A 180 g laser scanner has to stand level, 45.5 mm above a robot's upper deck, and five stands are needed a year. From the scanner's axis, M3 screws from above and below meet the stand at 34 mm behind, ±26 mm, and 23 mm ahead, ±34 mm; the front pair also holds a camera bracket on top, 7.5 mm thick, and the scanner's front feet are that much shorter. The camera's board hangs over the line between the front legs, down to 28 mm above the deck. The scanner's motor, 33 mm across, hangs 50 mm behind the axis and ends 30.5 mm above the deck. A flat camera cable comes in from the rear along the middle, about 20 mm up, and plugs need the space close to the deck. Hitting a wall stops the robot at 152 m/s², which puts 27 N on the scanner.

Four legs under the four screw places leave the middle free for motor, cable and plugs. They are 8 mm square, which keeps 2 mm of wall round the 4 mm holes for melted-in M3 inserts at both ends.

Three bars, 6 mm wide and 9 mm high, tie the legs along both sides and across the front. They start 18 mm up, above the plugs, end 1 mm below the camera's board, and cut the legs' free length from 45.5 mm to about 18 mm. The rear stays open, because a bar there would block the camera cable, so sideways the rear legs keep their full 45.5 mm.

PETG is printed upright, so all four seats end in the same layer and the scanner stands level; supports go under the bars. The layers then lie across the legs, but the load is small. A quarter of 27 N on an 18 mm length bends a leg with about 120 N mm, or 1.5 MPa. If the knock comes from the side, the same force on a rear leg's 45.5 mm gives about 310 N mm, or 4 MPa, still far below the 20 MPa or so that PETG holds between layers.

The model, in FreeCAD:

```python
"""Tower. Four legs tied by three bars."""

import FreeCAD as App
import Part
from FreeCAD import Vector

M3_INSERT = 4
INSERT_DEPTH = 6.5
LEG_W = 8
TOWER_H = 45.5
BAR_FROM = 18
BAR_H = 9
BAR_W = 6
FRONT_LEG_X, FRONT_LEG_Y = 23, 34
REAR_LEGS = [(-34, -26), (-34, 26)]
FRONT_LEGS = [(FRONT_LEG_X, -FRONT_LEG_Y), (FRONT_LEG_X, FRONT_LEG_Y)]


def bore(d, z0, z1, at):
    """Upright cylinders between two heights."""
    return [Part.makeCylinder(d / 2, z1 - z0, Vector(x, y, z0)) for x, y in at]


def leg(x, y):
    box = Part.makeBox(LEG_W, LEG_W, TOWER_H, Vector(x - LEG_W / 2, y - LEG_W / 2, 0))
    return box.makeChamfer(1, [e for e in box.Edges if e.Length > LEG_W + 1])


def bar(start, end):
    """Straight bar from one leg's centre to another's."""
    a = Vector(start[0], start[1], BAR_FROM)
    b = Vector(end[0], end[1], BAR_FROM)
    side = (b - a).normalize().cross(Vector(0, 0, 1)) * (BAR_W / 2)
    outline = Part.makePolygon([a + side, b + side, b - side, a - side, a + side])
    return Part.Face(outline).extrude(Vector(0, 0, BAR_H))


legs = REAR_LEGS + FRONT_LEGS
solids = [leg(x, y) for x, y in legs]
solids += [bar(start, end) for start, end in (*zip(REAR_LEGS, FRONT_LEGS), FRONT_LEGS)]
tower = solids[0].multiFuse(solids[1:]).removeSplitter()
tower = tower.cut(
    bore(M3_INSERT, 0, INSERT_DEPTH, legs)
    + bore(M3_INSERT, TOWER_H - INSERT_DEPTH, TOWER_H, legs)
)

result = tower
Part.show(result)
```
